A satellite that spins freely wobbles after each push. A steel ball rolling in an oil-filled tube is to damp it, and this is the tube.
- It lies along the spin axis, its middle 214 mm out from the body's centre plane. The spin itself must bring the ball back to the middle.
- The ball is 14 mm across. It should swing at about half the rate of spin, as the wobble does.
- Room: 240 mm along the axis, including a 12 mm welded cap at each end, and from 180 to 280 mm outward.
- Inside pressure reaches 1.7 bar at 80 °C. No leak in six months of vacuum.
- Four a year.

A straight tube would give the ball no place to return to. Bowed outward, its middle is the farthest point from the axis, and the spin drives the ball there.

The bow sets the swing. Without friction the rate is √(214 / R) of the spin. At R = 400 mm that is 0.73; a rolling ball lowers it to 0.62, and the oil that it drags brings it near a half. The spin table must confirm that.

I bend 18 mm tube with a 1 mm wall through 24°, which leaves the ball 2 mm of play for the oil to pass. Each end stays straight for 12 mm, so that the caps meet a round, square edge for welding. The whole is about 190 mm from end to end and fits the room with its caps on.

The pressure asks little: 0.17 × 8 / 1 = 1.4 MPa in the wall. 6061 bends and welds well, and I leave it bare so that no coating spoils the seam.

CAD program (CadQuery, mm):

```python
"""Damper tube. The spin centres the ball in the bow. Its two caps are TIG-welded on, dry, and it is leak-tested. Then four fifths of it are filled with 2 cSt silicone oil through one cap,
while the other vents, and a sealing screw shuts each. The nitrogen that is left takes the oil's swell: 1.7 bar at 80 C.
x runs along the spin axis and y outward. The tube's middle, 214 mm out from the body's centre plane, is at (0, 0, 12); z = 0 is the wall that carries the damper."""

import cadquery as cq

DAMPER_D = 18
DAMPER_H = 12
BLOCK_FLOOR = 11.5
DAMPER_R = 400
DAMPER_DEG = 24
DAMPER_END = 12
DAMPER_CAP_L = 12
DAMPER_WALL = 1
SIDES = (-1, 1)


def damper_ends(place):
    """Places of the two blocks, not drawn here, that hold the capped ends on the wall; each has x toward the tube."""
    return [
        place
        * cq.Location((0, -DAMPER_R, 0), (0, 0, 1), -k * DAMPER_DEG / 2)
        * cq.Location((k * (DAMPER_END + DAMPER_CAP_L + BLOCK_FLOOR), DAMPER_R, 0), (0, 0, 1), 90 + 90 * k)
        for k in SIDES
    ]


def damper_path():
    ends = [
        (end * cq.Location((BLOCK_FLOOR + DAMPER_CAP_L + x, 0, 0))).toTuple()[0][:2]
        for end in damper_ends(cq.Location())
        for x in (0, DAMPER_END)
    ]
    return (
        cq.Workplane("XY", origin=(0, 0, DAMPER_H))
        .moveTo(*ends[0])
        .lineTo(*ends[1])
        .threePointArc((0, 0), ends[3])
        .lineTo(*ends[2])
        .wire()
    )


path = damper_path()
start = cq.Plane(origin=path.val().positionAt(0), normal=path.val().tangentAt(0))

result = (
    cq.Workplane(start)
    .circle(DAMPER_D / 2)
    .circle(DAMPER_D / 2 - DAMPER_WALL)
    .sweep(path)
)
```
